Between the two skids of a spraying drone's landing gear runs a bar that keeps the legs apart and carries a 110 g radar on two clamps, 76 mm apart about its middle. The legs are 25 mm tubes whose axes stand 422 mm apart at the bar's height; a split tee on each leg grips the bar in an 18 mm bore that reaches 50 mm in from the leg's axis. Somebody will lift one end of the loaded aircraft by it, which puts 330 N at mid-length, and it gets wet with chemicals and knocked by stubble. The yearly need is 2,000.

Lifting by the middle is the worst load. Between the tees' mouths the bar spans 322 mm, so 330 N bends it with 330 x 322 / 4 = 26.6 N m. An 18 mm tube with a 1.5 mm wall has a section modulus of 296 mm³, which gives 90 MPa. That is comfortable for 6061-T6.

The bar stays a plain sawn length. Tees and radar clamps grip it by friction, so no hole weakens it at mid-span, and the radar can be turned to its angle before its clamps are tightened.

It is 388 mm long. Each end stops 17 mm short of the leg's axis, about 3 mm clear of the leaning leg's wall at the nearest point, and still lies 33 mm deep in the tee. It is anodised against the spray.

The part in FreeCAD (millimetres):

```python
"""Crossbar."""

import math
import FreeCAD as App
import Part
from FreeCAD import Vector

FRAME_Z = 452  # middle of the frame's tubes
BOX_H = 60
BOX_WALL = 2
BRACKET_H = BOX_H - 2 * BOX_WALL - 0.4  # a sliding fit in the tubes
LEG_TOP = (260, 165)
LEG_LEAN = 9.5
LEG_RAKE = 11.5
BAR_Z, BAR_D, BAR_WALL, BAR_SHORT = 150, 18, 1.5, 17
X = Vector(1, 0, 0)


def sin(degrees):
    return math.sin(math.radians(degrees))


def cos(degrees):
    return math.cos(math.radians(degrees))


LEG_Z = FRAME_Z - BRACKET_H / 2  # the corner bracket's underside
LEG_WAY = Vector(0, -sin(LEG_LEAN), cos(LEG_LEAN)) * cos(LEG_RAKE) - X * sin(LEG_RAKE)  # up the front left leg
BAR_AT = Vector(*LEG_TOP, LEG_Z) - LEG_WAY * ((LEG_Z - BAR_Z) / LEG_WAY.z)
BAR_L = 2 * (BAR_AT.y - BAR_SHORT)

base = Vector(0, 0, -BAR_L / 2)
bar = Part.makeCylinder(BAR_D / 2, BAR_L, base)
bar = bar.cut(Part.makeCylinder(BAR_D / 2 - BAR_WALL, BAR_L, base))

result = bar
Part.show(result)
```
